A sensor lead, 2.2 mm thick, has to cross a moving elbow thousands of times without breaking. Please design the cover that guides it and also keeps six screw heads away from the wearer's elbow.

Datum: the elbow axis, X toward the wrist, Y toward the shoulder when the elbow is at a right angle, Z away from the wearer. The cover sits on the forearm link in a round seat, 48.3 mm across at its floor and widening to 56.4 at its rim, 2.8 mm deep and open except toward the wrist, with M2.5 threads at 90 and 270 degrees on a 36 mm circle. The lead comes from the wrist side along Y = -11.5, its centre 1.4 mm from the seat's floor, toward the wearer. It leaves for a fixed eye on the upper arm, 30.5 mm from the axis. Seen from the link, that eye stands at 205 degrees in mid-range and swings 60 degrees either way. The lead tolerates repeated bends down to 7.5 times its diameter. Dry indoor use, ten covers a year.

The lead should bend equally both ways, so its slot points at 205 degrees, where it runs straight in mid-range. From there the slot opens between two curved cheeks of 20.7 mm radius. A lead lying on one bends at about 21.8 mm, or 9.9 diameters, against the 7.5 allowed. A 60 degree bend at that radius covers some 19 mm along the slot, so the cheeks begin 9 mm on the wrist side and the bend straddles the axis.

Before the cheeks the slot turns the lead twice at 7 mm radius, or 3.2 diameters; the first turn starts in the seat's wider rim. The lead lies still there, so the 7.5 for repeated bends does not apply, but its data sheet must allow 3.2 diameters for a fixed bend. Check that before the lead is bought.

The slot is 2.6 mm wide and 2.8 deep, and a 2 mm floor closes it toward the wearer. That makes the cap 4.8 mm thick and 48 across, which leaves 0.3 mm of play in its seat. Countersunk screws and a 1.5 mm rounded rim leave nothing to catch on a sleeve.

Sintered PA12 suits the curved slot at ten a year. The cap is printed with its rounded face up.

The part in build123d (millimetres):

```python
"""Hub cap. Guides the sensor's lead over the elbow's axis, and keeps the screw heads from the wearer's elbow.

Z = 0 is the forearm link's outer face, 14.2 above the seat's floor; the cap's rounded face, toward the wearer, is down.
"""

from math import asin, atan2, cos, degrees, hypot, radians, sin, sqrt
from build123d import *

STRAIGHT = -85
BENT = 35
CLEAR = {2.5: 2.9, 3: 3.4, 4: 4.5}
COUNTERSINK_D = 5.6  # ISO 10642, M2.5
FORE_BACK = -17
FORE_HUB_D = 48
FORE_HUB_BACK = -14.2
SENSOR_LEAD_D = 2.2
GROOVE_WIDTH = 2.6
GROOVE_Y = -11.5
FLEX_R, FLARE_FROM, FLARE_ANGLE, CAP_BEND = 10 * SENSOR_LEAD_D, 9, 75, 7
FLARE_TURN = -(STRAIGHT + BENT) / 2  # in the middle of the range the lead runs straight
HUB_CAP_THICK, HUB_CAP_CIRCLE, HUB_CAP_ANGLES = 2, 36, (90, 270)
HUB_CAP_BACK = FORE_BACK - HUB_CAP_THICK
UP = (Align.CENTER, Align.CENTER, Align.MIN)


def polar(d, angle):
    return d / 2 * cos(radians(angle)), d / 2 * sin(radians(angle))


def ring_of(d, angles):
    return [polar(d, a) for a in angles]


def rounds(places, d, z0, z1, mode=Mode.ADD):
    """Round bosses or holes along Z."""
    with Locations([(x, y, min(z0, z1)) for x, y in places]):
        Cylinder(d / 2, abs(z1 - z0), align=UP, mode=mode)


HUB_CAP_HOLES = ring_of(HUB_CAP_CIRCLE, HUB_CAP_ANGLES)
CENTRE = [(0, 0)]


def cap_path():
    """From the groove through the hub cap to the elbow's axis."""
    x, y, _ = Vector(FLARE_FROM, -CAP_BEND).rotate(Axis.Z, FLARE_TURN)
    return [(FORE_HUB_D, GROOVE_Y, 0), (x + 2 * CAP_BEND, GROOVE_Y + CAP_BEND, -CAP_BEND), (x, y, CAP_BEND), (0, 0, 0)]


def flare():
    """The lead's slot opens toward the rear between two cheeks, on which it bends 60 degrees each way, at ten times its diameter."""
    with BuildSketch() as slot:
        cheeks = [(FLARE_FROM, side * FLEX_R, -side * (FLEX_R - GROOVE_WIDTH / 2)) for side in (1, -1)]
        ways = (180 - FLARE_ANGLE, 180 + FLARE_ANGLE)
        leaves = [beside(cheek, heading) for cheek, heading in zip(cheeks, ways)]
        far = [tuple(Vector(spot) + Vector(polar(2 * FORE_HUB_D, heading)))[:2] for spot, heading in zip(leaves, ways)]
        Polygon(cheeks[0][:2], leaves[0], far[0], (-2 * FORE_HUB_D, 0), far[1], leaves[1], cheeks[1][:2], align=None)
        with Locations([cheek[:2] for cheek in cheeks]):
            Circle(FLEX_R - GROOVE_WIDTH / 2, mode=Mode.SUBTRACT)
    return slot.sketch.rotate(Axis.Z, FLARE_TURN)


def runs(wheels):
    """Heading and length of each straight run of a band round wheels (x, y, radius); it turns left on a positive radius."""
    out = []
    for (x0, y0, r0), (x1, y1, r1) in zip(wheels, wheels[1:]):
        far = hypot(x1 - x0, y1 - y0)
        out.append((degrees(atan2(y1 - y0, x1 - x0) + asin((r0 - r1) / far)), sqrt(far ** 2 - (r0 - r1) ** 2)))
    return out


def turns(wheels):
    """The angle through which the band turns on each wheel between its ends."""
    ways = [heading for heading, _ in runs(wheels)]
    return [(b - a) % 360 if r > 0 else -((a - b) % 360) for a, b, (_, _, r) in zip(ways, ways[1:], wheels[1:])]


def beside(wheel, heading, aside=0):
    """Where a run leaves its wheel, so far to the right of the band's middle."""
    x, y, r = wheel
    return x + (r + aside) * sin(radians(heading)), y - (r + aside) * cos(radians(heading))


def band(wheels, thick):
    ways = [heading for heading, _ in runs(wheels)]
    with BuildSketch() as section:
        with BuildLine():
            for aside in (-thick / 2, thick / 2):
                for start, end, way in zip(wheels, wheels[1:], ways):
                    Line(beside(start, way, aside), beside(end, way, aside))
                for wheel, way, turn in zip(wheels[1:], ways, turns(wheels)):
                    ThreePointArc([beside(wheel, way + turn * k / 2, aside) for k in range(3)])
            for wheel, way in ((wheels[0], ways[0]), (wheels[-1], ways[-1])):
                Line(beside(wheel, way, -thick / 2), beside(wheel, way, thick / 2))
        make_face()
    return section.sketch


with BuildPart() as cap:
    rounds(CENTRE, FORE_HUB_D, HUB_CAP_BACK, FORE_HUB_BACK)
    fillet(cap.edges().group_by(Axis.Z)[0], 1.5)
    with BuildSketch(Plane.XY.offset(FORE_BACK)):
        add([band(cap_path(), GROOVE_WIDTH), flare()])
    extrude(amount=FORE_HUB_BACK - FORE_BACK, dir=(0, 0, 1), mode=Mode.SUBTRACT)
    with Locations([Location((x, y, HUB_CAP_BACK), (180, 0, 0)) for x, y in HUB_CAP_HOLES]):
        CounterSinkHole(CLEAR[2.5] / 2, COUNTERSINK_D / 2, counter_sink_angle=90)

result = cap.part
```
